Crews change a drone's battery through an opening in its roof, and this part must close it flush, open by hand without tools and stay shut against about 2 N of suction at 80 km/h. The opening is 98.6 mm long, 58.6 mm wide in front and 61.6 mm behind, in a 0.7 mm skin that curves across and rises 8 mm toward the back; from its front edge on the centreline, a fixed lip 12 mm wide reaches 1.4 mm aft with its underside 4 mm below the outer surface, and behind the rear edge the skin's underside is free over 48 mm of width. Along both sides a fixed ledge, 0.8 mm below the outer surface, reaches in to 24 mm from the centreline, and the cover rests on it. It is used outdoors in dry weather, and 100 are needed a year.

The cover has to follow a curved roof and hold itself, so I print shell, hook and spring in one piece of PA12 and paint it. The shell is 0.8 mm thick and leaves a 0.3 mm seam all round.

At the back a tongue 24 mm wide reaches 2.7 mm under the skin. The crew hooks it in first, then presses the front down.

There a barb catches 0.8 mm under the lip. It sits on an arm that runs across the hatch, because an upright arm would have only a few millimetres of depth to flex in. The arm is 2.4 mm thick, and the barb's middle stands 17 mm from its foot. Moving 0.8 mm strains it by 3 × 2.4 × 0.8 / (2 × 17²) = 1%, and takes about 5 N.

The top of the arm's foot slopes up with the shell, 0.6 mm higher at its rear end, so that it joins along its whole length of 5.7 mm. Each opening twists this joint with 5 × 19 / (0.22 × 5.7 × 4.5²) = 3.7 MPa. A level top would join the shell only over the front 2.2 mm, and behind that a gap would open to 0.4 mm. The twist would then be 5 × 19 / (0.25 × 4.5 × 2.2²) = 17 MPa, right at the tip of a sharp notch, where the joint could crack.

A finger pad on the arm comes up through a notch, with 1.5 mm of room to go back. A 37° slope under the barb lets it snap in by itself.

CAD program (FreeCAD, mm):

```python
"""Hatch. A tongue hooks under the skin at the back; at the front a barb on a springy arm catches under the fixed lip.

Drawn in place on the drone: x runs across, y aft, z up. The opening's front edge on the centreline is at y = 64.2, z = 143.9.
"""

import math
import FreeCAD as App
import Part
from FreeCAD import Vector

GLUE = 0.1
PLAY = 0.3  # lifts the tongue's root into the shell
WALL = 0.9  # half of it sets the top of the arm's foot below the roof
SKIN = 0.7
LINING = SKIN + GLUE
PARTING, DRAFT = 96, 3
BELLY, ROOF, BILGE = 41, 153, 4.5
HULL_END = 494
HULL = [  # y, half width, belly, top, fullness of the shoulders, widest line
    (-12, 46.5, 43.5, 133.5, 5, PARTING), (0, 47.5, 42.5, 135.5, 5, PARTING), (26, 49.5, BELLY, 139, 5.5, PARTING),
    (65, 53, BELLY, 144, 6, PARTING), (110, 57, BELLY, 148.5, 6.5, PARTING), (160, 61, BELLY, 151.5, 7, PARTING),
    (208, 64.5, BELLY, ROOF, 7, PARTING), (260, 63, BELLY, ROOF, 7, PARTING), (320, 58, BELLY, ROOF, 7, PARTING),
    (404, 46.5, BELLY, ROOF, 6.5, PARTING), (445, 40, 55, ROOF, 6, PARTING), (HULL_END, 32, 80, 152, 6, PARTING),
    (508, 29.5, 87, 151.5, 6, PARTING)]
HATCH_Y, HATCH_W = (64.5, 162.5), (58, 61)
CORNER = 2.5
BARB = 0.8


def eased(rows, at):
    """The row at a place along the first column, on curves through the rows that never overshoot them."""
    rates = [[(v - u) / (b[0] - a[0]) for u, v in zip(a, b)] for a, b in zip(rows, rows[1:])]
    slopes = [rates[0], *([2 * p * q / (p + q) if p * q > 0 else 0 for p, q in zip(a, b)] for a, b in zip(rates, rates[1:])), rates[-1]]
    k = min(max(sum(row[0] <= at for row in rows) - 1, 0), len(rows) - 2)
    step = rows[k + 1][0] - rows[k][0]
    t = (at - rows[k][0]) / step
    return [(1 + 2 * t) * (1 - t) ** 2 * a + t * (1 - t) ** 2 * step * p + t * t * (3 - 2 * t) * b + t * t * (t - 1) * step * q
            for a, b, p, q in zip(rows[k], rows[k + 1], slopes[k], slopes[k + 1])]


def oval(centre, half, above, below, fullness):
    """A rounded-box section across y about a centre. Both halves lean in from the widest line by the draft."""
    edges, knots, fine = [], 16, 400
    for high, power in zip((above, -below), fullness):
        lean = math.tan(math.radians(DRAFT)) * abs(high)
        turns = [k * math.pi / fine for k in range(fine + 1)]
        rises = [0, *(math.sin(t) ** (2 / power) for t in turns[1:-1]), 0]
        line = [centre + Vector((half - lean * r) * math.copysign(abs(math.cos(t)) ** (2 / power), math.cos(t)), 0, high * r)
                for t, r in zip(turns, rises)]
        run = [0.0]
        for a, b in zip(line, line[1:]):
            run.append(run[-1] + (b - a).Length)
        points, i = [line[0]], 0
        for k in range(1, knots):
            s = run[-1] * k / knots
            while run[i + 1] <= s:
                i += 1
            points.append(line[i] + (line[i + 1] - line[i]) * ((s - run[i]) / (run[i + 1] - run[i])))
        points.append(line[-1])
        curve = Part.BSplineCurve()
        curve.interpolate(Points=points, InitialTangent=Vector(-lean, 0, high), FinalTangent=Vector(-lean, 0, -high),
                          Parameters=[float(k) for k in range(knots + 1)])
        edges.append(curve.toShape())
    return Part.Wire(edges)


def station(y, inset=0.0):
    """The fuselage's section at y."""
    _, half, belly, top, full, mid = eased(HULL, y)
    fore, aft = eased(HULL, y - 1), eased(HULL, y + 1)
    side, under, over = (inset * math.hypot(1, (aft[i] - fore[i]) / 2) for i in (1, 2, 3))
    return oval(Vector(0, y, mid), half - side, top - mid - over, mid - belly - under, (full, BILGE))


def top_at(y):
    return eased(HULL, y)[3]


def hull(inset=0.0):
    """The fuselage between nose and tail block, running a little past both."""
    first, last, count = HULL[0][0], HULL[-1][0], 40
    sections = [station(first + (last - first) * k / count, inset) for k in range(count + 1)]
    return Part.makeLoft(sections, True, False, False, 8)


def slab(x=(-600, 600), y=(-200, 700), z=(-100, 300)):
    """A block between the given limits."""
    return Part.makeBox(x[1] - x[0], y[1] - y[0], z[1] - z[0], Vector(x[0], y[0], z[0]))


def hatch_block(bottom, height):
    """The hatch's outline as an upright block with rounded corners."""
    (front, back), (narrow, wide) = HATCH_Y, (w / 2 for w in HATCH_W)
    corners = [Vector(-narrow, front, bottom), Vector(narrow, front, bottom), Vector(wide, back, bottom), Vector(-wide, back, bottom)]
    block = Part.Face(Part.makePolygon(corners + corners[:1])).extrude(Vector(0, 0, height))
    return block.makeFillet(CORNER, [e for e in block.Edges if e.BoundBox.ZLength > height / 2])


CATCH_Y, CATCH_Z = HATCH_Y[0] + 0.3, 140  # the barb's tip, and the underside of the fixed lip

front, back = HATCH_Y
arm, arm_foot, tongue_top = (CATCH_Y + BARB + 0.2, CATCH_Y + BARB + 2.6), CATCH_Z - 5, top_at(back) - LINING - GLUE

hatch = hatch_block(135, 25).common(hull()).cut(hull(LINING))
hatch = hatch.cut(slab((-6, 6), (front - 1, arm[1] + 1.5)))  # room for the catch to go back
hatch = hatch.multiFuse([
    slab((-22.5, -18), (arm[0], front + 7), (arm_foot, 160)).common(hull(WALL / 2)),  # the arm's foot, whose top rises with the shell
    slab((-18, 5), arm, (arm_foot, CATCH_Z + 0.8)),
    slab((-5, 5), arm, (CATCH_Z, top_at(front) - 0.2)),
    slab((-7, 5), (CATCH_Y, arm[1] + 0.6), (arm_foot, CATCH_Z - GLUE)),
]).removeSplitter()

# a lead-in of 37 degrees from upright, down to the arm's lower edge, which so swings in clear of the lip
lead_in = Part.Face(Part.makePolygon([
    Vector(-7, CATCH_Y, CATCH_Z - 0.9), Vector(-7, CATCH_Y, arm_foot), Vector(-7, arm[1] - 0.3, arm_foot),
    Vector(-7, CATCH_Y, CATCH_Z - 0.9)]))
hatch = hatch.cut(lead_in.extrude(Vector(14, 0, 0)))

hatch = hatch.multiFuse([
    slab((-12, 12), (back - 6, back - 1), (tongue_top - 1.2, tongue_top + PLAY)),
    slab((-12, 12), (back - 6, back + 3), (tongue_top - 1.2, tongue_top)),
]).removeSplitter()

result = hatch
Part.show(result)
```
